- Closes the engine bay of a tracked cable plough toward the plough, and ties the two side plates together.
- Datum: the floor's upper face and the machine's middle. It stands on the floor between side plates 614 mm apart, whose top edge is 687 mm up at this place.
- An oil tank rests against its engine side up to 406 mm. Two M10 bolts, 430 up and 170 to each side, hold the tank's top: about 350 N together at 1 g along the machine.
- Two 20 mm hoses pass 454 up, 70 to each side, in grommets for a 56 mm hole.
- A small shelf with a 1.4 kg valve joins its engine side 530 up, 150 off the middle.
- The pump ends 100 mm from the wall's engine side.
- Mud, oil and engine vibration; 40 a year.

The loads are small: 350 N from the tank and a light valve. What matters is a flat, closed panel that doesn't drum. I cut it by laser from 3 mm S235 sheet and weld it to the floor and both side plates, which hold three of its edges.

The fourth edge, at the top, is free. One fold turns it 43 mm toward the engine and stiffens it, at the cost of a single stroke on the press brake. The flange still ends 60 mm short of the pump. The wall is 662 mm high, so it stays 25 mm below the side plates' edge.

All four holes come from the same laser cut: two of 56 mm for the hose grommets and two of 11 mm for the tank's M10 bolts. The 11 mm holes give the bolts 1 mm of play, which a welded tank needs.

CAD program (build123d, mm):

```python
"""End wall, where it stands in the machine: z is up from the ground, with the floor's upper face at z = 158; y = 0 is the machine's middle; x points to the plough, with the wall's engine side at x = 760."""

import math
from build123d import *

SIDES = (-1, 1)
CLEAR = {6: 6.6, 8: 9, 10: 11, 12: 13.5, 14: 15.5, 16: 17.5}  # clearance holes, ISO 273 medium
BEND_R = {2: 2, 3: 3, 4: 4, 5: 5, 6: 8}  # inside radius for each thickness
SIDE_Y = 307
FLOOR_Z, FLOOR_T, WALL_X, WALL_TOP, WALL_T = 155, 3, 760, 820, 3
WALL_HOLES, WALL_HOLE_D = [(y, 612) for y in (-70, 70)], 56
OIL_TANK, OIL_T, TANK_FOOT = (266, 584, 404), 2, 24  # 60 l


def polar(r, angle, about=(0, 0)):
    return about[0] + r * math.cos(math.radians(angle)), about[1] + r * math.sin(math.radians(angle))


def heading(a, b):
    return math.degrees(math.atan2(b[1] - a[1], b[0] - a[0]))


def outline(points, mode=Mode.ADD):
    """Sketches a polygon whose corners are rounded where a point has a radius."""
    add(region(points), mode=mode)


def region(points):
    corners, arcs, ends = [Vector(*p[:2]) for p in points], [], []
    if sum(a.X * b.Y - a.Y * b.X for a, b in zip(corners, corners[1:] + corners[:1])) < 0:
        return region(points[::-1])
    for k, (p, c) in enumerate(zip(points, corners)):
        r = p[2] if len(p) > 2 else 0
        back, on = (corners[k - 1] - c).normalized(), (corners[(k + 1) % len(corners)] - c).normalized()
        half = math.radians(back.get_angle(on)) / 2
        ends.append((c + back * (r / math.tan(half)), c + on * (r / math.tan(half))))
        arcs.append([Edge.make_three_point_arc(ends[-1][0], c + (back + on).normalized() * (r / math.sin(half) - r), ends[-1][1])] if r else [])
    edges = []
    for k, arc in enumerate(arcs):
        a, b = ends[k][1], ends[(k + 1) % len(ends)][0]
        edges += arc + ([Edge.make_line(a, b)] if (b - a).length > 1e-6 else [])
    return Face(Wire(edges))


def strip(line, t, r=None):
    """The section of a bent strip: one face follows the line, the metal lies to its left. A point may have an inside radius of its own."""
    near, far = [], []
    for k, (x, y, *own) in enumerate(line):
        a, b = heading(*line[max(k - 1, 0):][:2]), heading(*line[min(k, len(line) - 2):][:2])
        turn, inside = (b - a + 180) % 360 - 180, own[0] if own else r or BEND_R[t]
        near.append((x, y, (inside + t if turn > 0 else inside) if turn else 0))
        far.append((*polar(t / math.cos(math.radians(turn / 2)), a + turn / 2 + 90, (x, y)), (inside if turn > 0 else inside + t) if turn else 0))
    return near + far[::-1]


def pierce(plane, spots, d, t):
    """Round holes through the sheet that lies on plane."""
    for spot in spots:
        extrude(plane * Face(Wire.make_circle(d / 2, Plane(origin=spot))), amount=t, dir=plane.z_dir, mode=Mode.SUBTRACT)


TANK_TOP = FLOOR_Z + FLOOR_T + OIL_TANK[2] + OIL_T
TANK_BOLTS = [(s * 170, TANK_TOP + TANK_FOOT) for s in SIDES]

with BuildPart() as part:
    with BuildSketch(Plane.XZ):
        outline(strip([(WALL_X + WALL_T, FLOOR_Z + FLOOR_T), (WALL_X + WALL_T, WALL_TOP), (WALL_X - 40, WALL_TOP)], WALL_T))
    extrude(amount=SIDE_Y, both=True)
    pierce(Plane.YZ.offset(WALL_X), WALL_HOLES, WALL_HOLE_D, WALL_T)  # the shaker's hoses
    pierce(Plane.YZ.offset(WALL_X), TANK_BOLTS, CLEAR[10], WALL_T)

result = part.part
```
